This part joins a drone arm's folding joint to its motor pod, and protects the leads and spray hose inside.

All distances are from its inner end.

- Inner end: it sits in a socket of 35.1 mm bore, 34 mm deep. Two M3 screws locate it at 26 mm, from above and below.
- Outer end: the pod's clamp has a 35.05 mm bore and grips from 248 to 288 mm. One M3 screw enters from below at 278 mm and sets the rotor upright.
- Two 4 mm leads and one of 2.5 mm run right through.
- An 8 mm hose comes in with them and leaves through the underside at a slant, around 128 mm.
- The rotor lifts with up to 150 N at 340 mm.
- Weight counts, since the part flies.
- Spray, rain and farm chemicals.

1,200 are needed each year.

Both neighbours have round bores for 35 mm, so a drawn tube needs no machining on its outside. I take 6061-T6, 35 x 1.2 mm, sawn to 288 mm and anodised.

The wall follows from bending. Where the tube leaves the inner socket the moment is 150 N x 306 mm = 46 N m. The section modulus is 1,041 mm3, which gives 44 MPa against a yield of 240. A thinner wall would pass this sum too, but the tube also has to take a clamp and an opening for the hose.

That opening is a slot 36 x 10 mm in the underside, centred at 128 mm. Its length lets the hose leave at a slant without kinking. It lies along the tube, so it removes little of the section, and the stress beside it is again about 44 MPa.

The three locating holes, 3.1 mm wide, are drilled in one jig. The pod's hole therefore lines up with the joint's, and the rotor stands upright.

The model, in FreeCAD:

```python
"""Arm tube."""

import FreeCAD as App
import Part
from FreeCAD import Vector

FOLD_R, ROTOR_R = 348, 700
HOSE_SLOT = (36, 10)
TUBE_D, TUBE_WALL, TUBE_SLOT_R = 35, 1.2, 488
TUBE_STOP = 12
CROSS_HOLE = 3.1
OUTER_SCREW_X = 38
COLLAR_END = -92
COLLAR_DEPTH = 40
POD_SCREW_X = -62  # a cross screw under the collar sets the rotor's axis upright
TUBE_FROM, TUBE_TO = FOLD_R + TUBE_STOP, ROTOR_R + COLLAR_END + COLLAR_DEPTH


def slot(x, length, width):
    """A slot's face along x, centred on (x, 0, 0)."""
    r = width / 2
    a = length / 2 - r
    edges = [
        Part.LineSegment(Vector(x - a, -r, 0), Vector(x + a, -r, 0)).toShape(),
        Part.Arc(Vector(x + a, -r, 0), Vector(x + a + r, 0, 0), Vector(x + a, r, 0)).toShape(),
        Part.LineSegment(Vector(x + a, r, 0), Vector(x - a, r, 0)).toShape(),
        Part.Arc(Vector(x - a, r, 0), Vector(x - a - r, 0, 0), Vector(x - a, -r, 0)).toShape(),
    ]
    return Part.Face(Part.Wire(edges))


def drill(shape, places, d, depth):
    """Holes that run against each place's z axis."""
    return shape.cut([Part.makeCylinder(d / 2, depth, point, -way) for point, way in places])


def cross_holes(x, r):
    return [(Vector(x, 0, side * r), Vector(0, 0, side)) for side in (1, -1)]


TUBE_HOLES = [*cross_holes(OUTER_SCREW_X - TUBE_STOP, TUBE_D / 2), cross_holes(ROTOR_R + POD_SCREW_X - TUBE_FROM, TUBE_D / 2)[1]]

length = TUBE_TO - TUBE_FROM
along = Vector(1, 0, 0)
tube = Part.makeCylinder(TUBE_D / 2, length, Vector(0, 0, 0), along)
tube = tube.cut(Part.makeCylinder(TUBE_D / 2 - TUBE_WALL, length, Vector(0, 0, 0), along))
tube = tube.cut(slot(TUBE_SLOT_R - TUBE_FROM, *HOSE_SLOT).extrude(Vector(0, 0, -TUBE_D)))
tube = drill(tube, TUBE_HOLES, CROSS_HOLE, TUBE_WALL + 1)

result = tube
Part.show(result)
```
